- In a two-jawed robot claw, one servo moves both jaws. This part drives the first jaw and makes the second turn equally the other way, through 90°.
- Datum: the face that the jaw lies on, square to the servo shaft.
- Shaft: 24-tooth spline, 6 mm across, reaching from 3 mm behind the face to 0.2 mm short of it. An M3 screw with a 7.4 mm head holds the part on.
- Jaw: 2 mm plate with four holes on a 14.8 mm circle, for M2x3.5 screws.
- The second jaw's axis is parallel, 21 mm away.
- Behind: a sheet wall, 2.15 mm from the face, with a 13 mm slot round the shaft. The servo case is 3.75 mm from the face.
- Worst load: 4.1 N m at stall, all of it passed to a jammed second jaw.
- 80 a year; dry.

Equal and opposite motion at 21 mm centres means two like wheels of 21 mm pitch diameter. I choose module 1 with 21 teeth. An odd count puts a gap opposite each tooth, so two wheels clocked the same way mesh.

The wall behind allows only a 2 mm face. At a full stall the tooth force is 4.1 / 0.0105 = 390 N, or about 390 / (2 × 1 × 0.33) = 590 MPa at the root. That rules out aluminium and plastic, so the wheel is 16MnCr5, hobbed and case-hardened.

A 2 mm spline would waste a third of the shaft. A 12 mm hub carries the broached bore to the full 3 mm, through the slot in the wall, and stays 0.75 mm off the servo. Four M2 threads take the jaw directly, so the wheel is also the servo's horn. The teeth are thinned for 0.2 mm of backlash in the mesh. The jaw's seat is ground after hardening.

The part in CadQuery (millimetres):

```python
"""Drive gear. The jaw lies on z = 0; the hub points along +z, toward the servo."""

from math import acos, cos, degrees, pi, radians, sin, tan
import cadquery as cq

SHEET = 1.5
M2 = 2.0
CHANNEL_PLAY = 0.1  # between the servo case and the sheet wall
SERVO_H = 32.5
FACE = SERVO_H / 2
CHANNEL = FACE + CHANNEL_PLAY
SPLINE_D, SPLINE_ROOT, SPLINE_TEETH = 6, 5.3, 24
HORN_T = 3
HORN_PCD = 14.8
HORN_FACE = 20
SALTIRE = (45, 135, 225, 315)
MODULE, TEETH, BACKLASH = 1, 21, 0.2
JAW_X = MODULE * TEETH / 2
GEAR_D, GEAR_T, GEAR_HUB_D = MODULE * (TEETH + 2), HORN_FACE - CHANNEL - SHEET - 0.15, 12


def polar(r, angle):
    return r * cos(radians(angle)), r * sin(radians(angle))


def spline(play=0.0):
    return [polar((SPLINE_ROOT if k % 2 else SPLINE_D) / 2 - play, k * 180 / SPLINE_TEETH) for k in range(2 * SPLINE_TEETH)]


bore = cq.Workplane("XY").polyline(spline()).close().extrude(HORN_T)
hub = cq.Workplane("XY").circle(GEAR_HUB_D / 2).extrude(HORN_T)

pitch, base = JAW_X, JAW_X * cos(radians(20))
root, tip = pitch - 1.25 * MODULE, GEAR_D / 2


def half_tooth(r):
    pressure = acos(min(base / r, 1))
    return degrees((pi * MODULE - BACKLASH) / (4 * pitch) + tan(radians(20)) - radians(20) - tan(pressure) + pressure)


flank = pitch + 0.15
step = 360 / TEETH

wheel = cq.Workplane("XY").moveTo(*polar(root, -half_tooth(base)))
for k in range(TEETH):
    a = k * step
    wheel = (
        wheel.lineTo(*polar(base, a - half_tooth(base)))
        .threePointArc(polar(flank, a - half_tooth(flank)), polar(tip, a - half_tooth(tip)))
        .threePointArc(polar(tip, a), polar(tip, a + half_tooth(tip)))
        .threePointArc(polar(flank, a + half_tooth(flank)), polar(base, a + half_tooth(base)))
        .lineTo(*polar(root, a + half_tooth(base)))
        .threePointArc(polar(root, a + step / 2), polar(root, a + step - half_tooth(base)))
    )
wheel = wheel.close().extrude(GEAR_T)

horn_holes = (
    cq.Workplane("XY")
    .pushPoints([polar(HORN_PCD / 2, a) for a in SALTIRE])
    .circle(M2 / 2)
    .extrude(GEAR_T)
)

result = wheel.cut(horn_holes).union(hub).cut(bore)
```
